A robot's cables need a firm anchor inside the bottom of its base, and the floor plate must come off without disturbing them. With x forward from the waist axis and heights from the bench, the base has two downward-facing pads at height 14.5 mm with M4 threads at x 32, y ±84.5, in a slot 16 mm wide and 179 mm long; the floor plate's upper face is at 8 mm; and the cable bracket stands on top, held by one M4 screw at x 2, y 62. The cables may pull on that bracket with 50 N, 44 mm above its foot, and 1,200 anchors are needed a year.

The anchor has to span the opening, because the floor plate can't carry the bracket. I use a flat bar 15 mm wide and 178 mm long, with a side arm of the same width that reaches back to the bracket's screw. It is one laser-cut blank of S235, tapped for that screw and zinc plated.

Thickness is limited from both sides. At 4 mm the bar fills 14.5 down to 10.5 mm, and low button heads of 2.2 mm reach 8.3 mm, just clear of the floor plate.

It is strong enough. A pull of 50 N at 44 mm gives 2.2 N m. On a 15 × 4 mm section (40 mm³) that is 55 MPa, and about 75 MPa across the tapped hole, well under the steel's 235 MPa.

The ends are rounded to 7 mm to suit the milled slot.

The model, in build123d:

```python
"""Cable bridge."""

from functools import cache
from math import radians, tan
from typing import NamedTuple
from build123d import *

X, Y, Z = Vector(1, 0, 0), Vector(0, 1, 0), Vector(0, 0, 1)
LEFT, RIGHT = 1, -1
SIDES = (LEFT, RIGHT)


def on_z(z, points):
    return [Vector(x, y, z) for x, y in points]


def facing(way, origin=(0, 0, 0)):
    """The plane through origin that looks along way."""
    return Plane(origin, x_dir=X if abs(way.X) < 1e-9 else Y, z_dir=way)


LEAD_IN = 0.5
PITCH = {3: 0.5, 4: 0.7, 5: 0.8, 6: 1, 8: 1.25, 10: 1}
CLEARANCE = {3: 3.4, 4: 4.5, 5: 5.5, 6: 6.6, 8: 9}
JIG_POINT = 118
PLATE = 4
BRIDGE_WIDTH = 15
BRIDGE_LENGTH = 178
BRIDGE_X = 32
BRIDGE_ARM = (2, 62)
BRIDGE_SCREWS = [(BRIDGE_X, side * 84.5) for side in SIDES]


def outline(*corners):
    """A polygon through (x, y) or (x, y, corner radius)."""
    with BuildSketch() as sketch:
        Polygon(*[corner[:2] for corner in corners], align=None)
        for x, y, *radius in corners:
            if radius:
                fillet(sketch.vertices().sort_by_distance((x, y, 0))[0], radius[0])
    return sketch.sketch


def oblong(x0, x1, y0, y1, radius=0):
    return outline(*[(x, y, radius) if radius else (x, y) for x, y in ((x0, y0), (x1, y0), (x1, y1), (x0, y1))])


def centred(width, height, radius=0, centre=(0, 0)):
    return oblong(centre[0] - width / 2, centre[0] + width / 2, centre[1] - height / 2, centre[1] + height / 2, radius)


def disc(radius, centre=(0, 0)):
    with BuildSketch() as sketch:
        with Locations(centre):
            Circle(radius)
    return sketch.sketch


def slot(length, width, angle=0):
    with BuildSketch() as sketch:
        SlotOverall(length, width, rotation=angle)
    return sketch.sketch


def arc_slot(radius, start, end, width):
    with BuildSketch() as sketch:
        with BuildLine(mode=Mode.PRIVATE):
            middle = CenterArc((0, 0), radius, start, end - start)
        SlotArc(middle, width)
    return sketch.sketch


def prism(sketch, start, end, plane=Plane.XY, taper=0):
    """The sketch on a plane, from start to end along its normal."""
    with BuildPart() as part:
        extrude(sketch, end - start, taper=taper)
    return plane.offset(start) * part.part


def rod(diameter, start, end, plane=Plane.XY, centre=(0, 0), taper=0):
    return prism(disc(diameter / 2, centre), start, end, plane, taper)


def turned(*corners):
    """A half section (radius, z) revolved about z."""
    with BuildPart() as part:
        revolve(Plane.XZ * outline(*corners), Axis.Z)
    return part.part


class Cut(NamedTuple):
    """A machined feature. It opens toward way, goes depth below its points and clears the metal to above over them."""

    kind: str
    name: str
    way: Vector
    points: list
    size: float | tuple
    depth: float = 0
    above: float = 0
    point: float = 140
    pitch: float = 0


def tapped(name, way, points, thread, depth, above=0, pitch=0):
    return Cut("tap", name, way, points, thread, depth, above, pitch=pitch or PITCH[thread])


def pilot_hole(feature):
    """Diameter and full depth of the drill that makes or starts a hole."""
    if feature.kind == "tap":
        return round(feature.size - feature.pitch, 1), feature.depth + 2 * feature.pitch
    if feature.kind == "ream":
        return round(feature.size - 0.2, 1), feature.depth + (0.05 if feature.point == JIG_POINT else 1)
    return feature.size, feature.depth


def removed(feature):
    """The room that one copy of a feature takes, about its own point."""
    if feature.kind in ("face", "pocket"):
        return prism(centred(*feature.size), 0, feature.above)
    if feature.kind == "groove":
        return prism(arc_slot(*feature.size.track, feature.size.groove), -feature.depth, feature.above)
    if feature.kind in ("line", "back"):
        return rod(feature.size[0], -feature.depth, 0)
    if feature.kind == "key":
        return prism(slot(*feature.size[::-1], 90), -feature.depth, feature.above)
    if feature.kind == "bed":
        rim, stop, screws = feature.size
        box = rim.bounding_box()
        return facing(feature.way).location.inverse() * plate(oblong(box.min.X - 1, box.max.X + 1, box.min.Y - 1, box.max.Y + 1), -feature.above, (stop, screws))
    radius, floor, top = feature.size / 2, -feature.depth, feature.above
    if feature.kind in ("recess", "spot"):
        return rod(feature.size, floor, top)
    if feature.kind in ("seat", "mouth"):
        return turned((0, floor), (radius, floor), (radius, -LEAD_IN), (radius + LEAD_IN, 0), (0, 0))
    drill, depth = pilot_hole(feature)
    step = [(drill / 2, floor), (radius, floor)] if feature.kind != "drill" else []
    return turned((0, -depth - drill / 2 / tan(radians(feature.point / 2))), (drill / 2, -depth), *step, (radius, top), (0, top))


def machine(features):
    rooms = [(feature, removed(feature)) for feature in features]
    add([room.moved(facing(feature.way, point).location) for feature, room in rooms for point in feature.points], mode=Mode.SUBTRACT)


def plate(sketch, sheet, *holes):
    """A flat blank with holes, each (diameter, points)."""
    with BuildPart() as part:
        with BuildSketch():
            add(sketch)
            for diameter, points in holes:
                with Locations(*points):
                    Circle(diameter / 2, mode=Mode.SUBTRACT)
        extrude(amount=sheet)
    return part.part


CABLE_BRIDGE_CUTS = [tapped("cable bracket", Z, on_z(PLATE, [BRIDGE_ARM]), 4, PLATE + 2)]


@cache
def make_cable_bridge():
    """It holds the harness in the base, so that the bottom plate is a plain cover. z = 0 is the bar's underside, 10.5 mm above the bench."""
    (x, y), half = BRIDGE_ARM, BRIDGE_WIDTH / 2
    with BuildPart() as part:
        add(plate(centred(BRIDGE_WIDTH, BRIDGE_LENGTH, 7, (BRIDGE_X, 0)) + oblong(x - half, BRIDGE_X, y - half, y + half, 3), PLATE, (CLEARANCE[4], BRIDGE_SCREWS)))
        machine(CABLE_BRIDGE_CUTS)
    return part.part


result = make_cable_bridge()
```
